Two of these per server case, 6,000 a year, reinforce the lower corners of a folded door of 1 mm steel where its hinge arms are screwed on. Taking the door's outer side face and lower edge as datum, two M3 screws sit 12.2 in and 8.5 and 26.5 up; the arm's foot lies on the part from 4.5 to 31.5 up. The door's bottom flange runs along the lower edge and its side flange, 10 deep, starts 17.5 up, both with 1 mm inside radii. With the door open and level, each corner carries 25 N acting 153.5 up from the lower edge.

A 1 mm door can neither hold an M3 thread nor take the arm's moment, so a thick plate goes between them. It is mild steel S235, 3 thick, which gives six turns of thread. It is laser-cut, drilled and tapped in a jig, and spot-welded to the door before coating.

The plate's moment is highest at the upper screw, where the hole leaves 11 of its 14 width. Even without help from the door, 25 × (153.5 - 26.5) / (11 × 3² / 6) = 192 MPa, against a yield of 235.

The plate runs on to 53.5 up, 36 past the start of the side flange, and narrows to 6 beside it, so the moment passes gradually into the flange. Its edges keep clear of the bend radii. Being flat with plain through threads, the same piece turned over fits the other corner.

The part in CadQuery (millimetres):

```python
"""Doubler. Spot-welded in a lower corner of the door: it takes the hinge arm's screws and leads their moment into the side flange.

Drawn for the right-hand corner, with x and z as in the case: the door's outer side face is at x = 214.2, its lower edge at z = 12.5. y = 0 is the middle of the plate's thickness."""

import cadquery as cq

ARM_SCREW_X = 202
ARM_SCREW_Z = (21, 39)
DOUBLER_T, DOUBLER_X, DOUBLER_Z = 3, (197, 205, 211), (15, 46, 66)


def doubler_outline():
    (inner, tip, outer), (low, knee, high) = DOUBLER_X, DOUBLER_Z
    return [(inner, low), (outer, low), (outer, high), (tip, high), (inner, knee)]


result = (
    cq.Workplane("XZ")
    .polyline(doubler_outline())
    .close()
    .pushPoints([(ARM_SCREW_X, z) for z in ARM_SCREW_Z])
    .circle(1.5)
    .extrude(DOUBLER_T / 2, both=True)
)
```
